Magnetic encoders sit close behind a brake and a motor, whose stray fields would disturb them. We want a screen between the two. Distances run rearward from the brake's back.

The brake is 46 mm across with a 19 mm bore. Three M3 screws on a 40 mm circle, 120° apart, hold it and can hold the screen too. An encoder's magnetic disc, 30 mm across, turns with its front face at 2.7 mm. The disc's carrier runs through the middle: 14.5 mm across, with an 18 mm flange that begins at 1.7 mm. Around everything is a cup of 63 mm bore.

The screen bears only the screws' clamping force. The air is dry. 1,000 pieces a year are needed.

To lead a stray field aside, the screen must be soft magnetic. DC01 sheet is, and costs little. Laser cutting gives the whole outline without a tool; zinc plating keeps rust off.

The plate is 1.5 mm thick, which leaves 1.2 mm to the turning disc. It is a flat ring, 46 mm outside like the brake, so it reaches 8 mm beyond the disc's rim. The 20 mm bore clears the carrier's flange by 1 mm a side.

Three 3.4 mm holes on the 40 mm circle share the brake's screws, so the screen needs no fasteners of its own. Outside each hole 1.3 mm of metal remains, enough for a plate that is only clamped.

The part in build123d (millimetres):

```python
"""Shield plate. Screens the encoders from the fields of brake and motor"""

from build123d import *

M3_CLEAR = 3.4
BRAKE_PCD = 40
BRAKE_SCREWS = 3
BRAKE_START = 30
SHIELD = 1.5
SHIELD_BORE = 20
SHIELD_D = 46

with BuildPart() as shield:
    with BuildSketch():
        Circle(SHIELD_D / 2)
        Circle(SHIELD_BORE / 2, mode=Mode.SUBTRACT)
        with PolarLocations(BRAKE_PCD / 2, BRAKE_SCREWS, BRAKE_START):
            Circle(M3_CLEAR / 2, mode=Mode.SUBTRACT)
    extrude(amount=SHIELD)

result = shield.part
```
